Two half-ring clamps hold a valve on a pressure tank. On each side their ears lie 1 mm apart, and your part keeps each pair of ears from parting.

Measured from the tank's axis, the ears run from radius 65.6 to 81.1 mm. A pair is 10.0 mm thick over both and 14.4 high. On its upper side each ear has a springy finger, whose catch stands 0.9 mm proud from radius 78.3 outward. The part is pushed on by hand from outside, and must come off again when the fingers are pressed.

At 8.6 bar the joint carries 6.4 kN along the axis. The clamp's grooves slope 0.133, so the halves are pushed apart with about 540 N, or 270 N on each side. That load stays for years, at up to 49 °C and in damp. Two per unit, 120,000 a year.

A closed loop round both ears carries the 270 N with no screw. I mould it in acetal, which slides on easily and resists creep and damp.

The opening is 14.7 x 10.04 mm at its outer end, so the ears have almost no play in the direction that they part. It widens by 0.25 toward the end that goes on first; this is the mould's draft, and it also helps the loop to start. The loop is 12 mm long. It fits between the clamp's back and the catches, with 0.3 to spare at the catches.

The short walls are about 3 mm and the long ones 5. A long one spans 14.7 mm: 270 x 14.7 / 8 = 496 N mm on a section of 12 x 5, or 10 MPa if its ends were free to turn. The corners hold them, so the true stress in the middle is lower. For years at 49 °C acetal should carry little more than 10 MPa, and a long wall of 3.05 mm would see up to 27.

Corners that held fast would themselves see 270 x 14.7 / 12 = 331 N mm. But the short walls give way more easily, so only 331 / (1 + 10.04 / 14.7 x (5 / 3.02)³) = 81 N mm reaches them. That is 4.4 MPa, and their pull of 135 N each adds 3.7, which makes about 8. Sharp corners in the opening would multiply this and invite cracks, so they have a 1 mm radius. It still adds about half, or 12 MPa at that one spot, but the 270 N leave out the friction in the clamp's grooves, which holds part of the load. The outer corners have a 3 mm radius.

Ears with sharp edges would foul the opening's corners by 0.3 mm. I therefore ask the clamp's designer for a 1 mm radius along the two outer edges of each ear, fingers and catches included.

CAD program (CadQuery, mm):

```python
"""Clamp keeper, standing on the end that goes on first: z points away from the tank's axis, x lies along it."""

import math

import cadquery as cq

DRAFT = 0.6
EAR_T = 5
EAR_Z = 7.2
HEIGHT = 12
CORNER_R = 1  # of the opening; the ears' outer edges need the same

# Flat outline, laid at z = 0 and drafted toward the top; it leaves 5 mm for the long walls, which bend
outline = cq.Sketch().rect(2 * EAR_Z + 6.6, 2 * EAR_T + 10.3).vertices().fillet(3)
keeper = cq.Workplane("XY").placeSketch(outline).extrude(HEIGHT, taper=DRAFT)

# The opening has its nominal size at the top and widens toward z = 0
spread = HEIGHT * math.tan(math.radians(DRAFT))
opening_outline = (
    cq.Sketch()
    .rect(2 * (EAR_Z + 0.15 + spread), 2 * (EAR_T + 0.02 + spread))
    .vertices()
    .fillet(CORNER_R + spread)
)
opening = cq.Workplane("XY").placeSketch(opening_outline).extrude(HEIGHT, taper=DRAFT)

result = keeper.cut(opening)
```
